- Sits between the inner rings of two ball bearings in a drone motor's hub, and passes the clamp force from one to the other.
- Datum: upper face of the lower inner ring. The other inner ring begins at 2.5 mm. Both are 17 inside and 19.9 outside.
- The bearings' shields begin at 20.1 mm diameter, 0.3 behind the ring faces, and stand still.
- A 17 mm shaft passes through, fitted after the spacer. Until then the spacer must stay near the axis by itself.
- Around it is a fixed bore of 22 mm up to 1.3 mm, then a still washer of 22.4 mm bore.
- Clamp force: 2.4 kN. It turns with the rings at up to 4,320 rpm.
- For service, a punch put through one bearing must reach the other's inner ring.
- 1,500 a year, as light as is practical.

The clamp force is the only real load, and the end faces carry it. They run from the 17.1 bore to 19.6 mm, just inside the rings' 19.9, so they never touch a shield. After chamfer and notches about 55 mm² remains: 2,400 / 55 = 44 MPa, easy for 7075-T6.

It is turned and bored from bar, parted off and faced to 2.5 mm.

A collar of 21.4 mm, 1.3 wide, runs round the middle. With 0.3 mm a side in the 22 mm bore it keeps the spacer near the axis until the shaft is in. It lies 0.6 back from each end, clear of the shields.

A plain ring would hide the inner rings from a punch. Two round notches, milled through the bore, reach out to radius 9.7 and uncover most of the ring's face at two opposite places, so it can be driven out evenly.

The model, in FreeCAD:

```python
"""Spacer."""

import math

import FreeCAD as App
import Part
from FreeCAD import Vector

EDGE_BREAK = 0.2
RING_FACE_D = 19.6  # the spacer's end faces stay inside the inner rings' faces
STEP_D = 22
SPACER_L = 2.5
SPACER_BORE = 17.1
SPACER_COLLAR_D = STEP_D - 0.6  # keeps the spacer near the axis until the shaft is in
SPACER_COLLAR_W = 1.3
PUNCH_NOTCHES = 2  # in the spacer's bore, through which a punch reaches the inner rings
PUNCH_NOTCH_D = 5
PUNCH_NOTCH_AT = 7.2


def spacer_profile():
    bore, face, collar, c = SPACER_BORE / 2, RING_FACE_D / 2, SPACER_COLLAR_D / 2, EDGE_BREAK
    step = (SPACER_L - SPACER_COLLAR_W) / 2
    side = [(bore, c), (bore + c, 0), (face, 0), (face + step, step), (collar, step)]
    return side + [(r, SPACER_L - z) for r, z in reversed(side)]


points = [Vector(r, 0, z) for r, z in spacer_profile()]
profile = Part.Face(Part.makePolygon(points + points[:1]))
spacer = profile.revolve(Vector(0, 0, 0), Vector(0, 0, 1), 360)

notches = []
for i in range(PUNCH_NOTCHES):
    a = 2 * math.pi * i / PUNCH_NOTCHES
    at = Vector(PUNCH_NOTCH_AT * math.cos(a), PUNCH_NOTCH_AT * math.sin(a), 0)
    notches.append(Part.makeCylinder(PUNCH_NOTCH_D / 2, SPACER_L, at))
spacer = spacer.cut(notches)

result = spacer
Part.show(result)
```
